- One of two jaws that grip a plastic sprue. Both must swing alike; only pistons and a spring act on them.
- Datum: the pivot, a 3.5 mm pin, 10.5 mm from the gripper's middle, with the jaw open.
- Swing: 17°, from 18 mm or more between the tips to touching.
- It works in a slot 8.2 mm wide. Open, the tail rests on a floor 0.2 mm inward of the pivot.
- Piston: 18 mm behind the pivot, its face 3.5 mm inward. It pushes outward 5.4 mm with up to 90 N.
- Opening spring: 6 mm across, 8.3 mm ahead, its seat 4.5 mm outward. 30 N when shut.
- The opposite jaw, pivoted 21 mm away, has a 3.6 mm fork that crosses the line of pivots at half swing.
- Grip at the tip: 22 N with 68 N of piston force. Tip within 40 mm.
- 1200 a year.

The tip's distance trades force for opening. At 36 mm, with the spring's lever grown to 9.25 mm once shut, the piston gives (68 × 18 − 30 × 9.25) / 36 = 26 N before seal friction, and 17° opens the pair to 22 mm. Both targets are covered.

The outline is flat, so the jaw is milled from 7075-T6, 8 mm thick, and hard anodised against wear. The round tooth is finished in the set-up that drills the pivot, because their distance decides how well the jaws keep step. It is 3.5 mm across, in the 3.6 mm fork.

The tail ends in a nose of 2.2 mm radius, which rolls on the piston's face as the jaw swings. The tail is weakest just ahead of the nose, where it is about 2.5 mm thick. With the jaw shut, 90 N at 4.3 mm gives about 46 MPa there.

A 6.4 mm pocket holds the spring. Towards its mouth it is 1.5 mm longer, because the spring bends as the jaws close. Twelve grooves at 2 mm pitch roughen the gripping face. The pivot hole is 3.7 mm, free on the pin.

The part in CadQuery (millimetres):

```python
"""Jaw."""

import math
import cadquery as cq

JAW_SLOT_FLOOR = 10.3  # from the middle; the open jaws stop on it
PIVOT_Y = 10.5
JAW_T = 8
JAW_SWING = 17
JAW_REACH = 36  # pivot to tip, along the gripping face
JAW_TIP_H = 5.5
JAW_TIP_R = 1.5
JAW_HUB_R, JAW_HUB_CORNER = 5.5, 1
JAW_HOLE = 3.7  # the spring pin swells a little between its two holes
JAW_CREST = (-3.5, 5.7)  # where the tail's back meets the finger's
JAW_NOSE_R = 2.2  # bears on the piston
JAW_NOSE = (-18.4, -1.3)
JAW_TEETH, JAW_TOOTH_PITCH, JAW_TOOTH_DEPTH = 12, 2, 0.85
JAW_FIRST_TOOTH = 1.5  # from the tip to the first groove
JAW_INSIDE_R = 2.1
JAW_HEEL = 11  # where the gripping face begins
JAW_STEP = 1.5  # run of the slope behind the last tooth
KNUCKLE_D, KNUCKLE_NECK = 3.5, 2.7  # greased
KNUCKLE_REACH = PIVOT_Y / math.cos(math.radians(JAW_SWING / 2))  # on the line of the pivots at half swing
SPRING_AT = 8.3
SPRING_SEAT = 15  # from the gripper's middle
SPRING_POCKET_D, SPRING_POCKET_L = 6.4, 3.5
SPRING_BOW = 1.5  # beyond that the pocket is this much longer toward the tip, for the spring's bend


def sin(degrees):
    return math.sin(math.radians(degrees))


def cos(degrees):
    return math.cos(math.radians(degrees))


def tan(degrees):
    return math.tan(math.radians(degrees))


def turned(point, degrees):
    """A point of the plane, turned about the origin."""
    x, y = point
    return x * cos(degrees) - y * sin(degrees), x * sin(degrees) + y * cos(degrees)


def near(body, *points):
    """The upright edge that lies nearest to each point."""
    edges = body.edges("|Z").vals()
    return [min(edges, key=lambda e: math.hypot(e.Center().x - x, e.Center().y - y)) for x, y in points]


def on_grip(along, above=0):
    """A place on the open jaw, measured along its gripping face from the pivot, and back from that face."""
    return turned((along, above - PIVOT_Y), JAW_SWING)


BOTTOM = (0, 0, -JAW_T / 2)


def knuckle():
    half = KNUCKLE_NECK / 2
    root = math.sqrt((KNUCKLE_D / 2) ** 2 - half**2)
    return (
        cq.Workplane("XY", origin=BOTTOM)
        .moveTo(-half, KNUCKLE_REACH)
        .lineTo(-half, root)
        .threePointArc((0, -KNUCKLE_D / 2), (half, root))
        .lineTo(half, KNUCKLE_REACH)
        .close()
        .extrude(JAW_T)
        .edges("|Z")
        .edges("<Y")
        .fillet(JAW_INSIDE_R)
    )


def jaw_body(coupling):
    """The tail's underside lies on the slot's floor; its round nose reaches into the bore."""
    stop, relief = JAW_SLOT_FLOOR - PIVOT_Y, -JAW_HUB_R
    nose_x, nose_y = JAW_NOSE
    rear = nose_x - JAW_NOSE_R
    back = (rear, JAW_CREST[1] - (JAW_CREST[0] - rear) * tan(JAW_SWING))
    heel = on_grip(JAW_HEEL)
    hub_in, hub = (-JAW_HUB_R, stop), (-JAW_HUB_R, relief)
    step, tip = (heel[0] - JAW_STEP, relief), on_grip(JAW_REACH, JAW_TIP_H)
    blend_x = nose_x + math.sqrt((JAW_NOSE_R + JAW_INSIDE_R) ** 2 - (stop - JAW_INSIDE_R - nose_y) ** 2)
    share = JAW_NOSE_R / (JAW_NOSE_R + JAW_INSIDE_R)
    meet = (nose_x + share * (blend_x - nose_x), nose_y + share * (stop - JAW_INSIDE_R - nose_y))
    body = (
        cq.Workplane("XY", origin=BOTTOM)
        .moveTo(rear, nose_y)
        .threePointArc((nose_x, nose_y - JAW_NOSE_R), meet)
        .tangentArcPoint((blend_x, stop), relative=False)
        .polyline([hub_in, hub, step, heel, on_grip(JAW_REACH), tip, JAW_CREST, back], includeCurrent=True)
        .close()
        .extrude(JAW_T)
    )
    body = body.newObject(near(body, tip)).fillet(JAW_TIP_R)
    body = body.union(coupling)
    roots = [
        e
        for e in body.edges("|Z").vals()
        if abs(e.Center().y - relief) < 0.01 and abs(e.Center().x) < JAW_HUB_R - 0.01
    ]
    body = body.newObject([*roots, *near(body, hub_in, step)]).fillet(JAW_INSIDE_R)
    body = body.newObject(near(body, hub)).fillet(JAW_HUB_CORNER)
    return body.newObject(near(body, JAW_CREST)).fillet(JAW_REACH / 2)


# the knuckle's centre on an open jaw; its neck points to the pivot
coupling = knuckle().translate((0, -KNUCKLE_REACH, 0)).rotate((0, 0, 0), (0, 0, 1), JAW_SWING / 2)

serration = (
    cq.Workplane(cq.Plane(origin=BOTTOM, xDir=(cos(JAW_SWING), sin(JAW_SWING), 0), normal=(0, 0, 1)))
    .pushPoints([(JAW_REACH - JAW_FIRST_TOOTH - k * JAW_TOOTH_PITCH, -PIVOT_Y) for k in range(JAW_TEETH)])
    .polygon(4, 2 * JAW_TOOTH_DEPTH)
    .extrude(JAW_T)
)
pivot_hole = cq.Workplane("XY", origin=BOTTOM).circle(JAW_HOLE / 2).extrude(JAW_T)

seat = SPRING_SEAT - PIVOT_Y
spring_pocket = (
    cq.Workplane("XZ", origin=(SPRING_AT, seat, 0)).circle(SPRING_POCKET_D / 2).extrude(SPRING_POCKET_L)
)
spring_slot = (
    cq.Workplane("XZ", origin=(SPRING_AT + SPRING_BOW / 2, seat - SPRING_POCKET_L, 0))
    .slot2D(SPRING_BOW + SPRING_POCKET_D, SPRING_POCKET_D)
    .extrude(SPRING_SEAT)
)

result = jaw_body(coupling).cut(serration).cut(pivot_hole).cut(spring_pocket).cut(spring_slot)
```
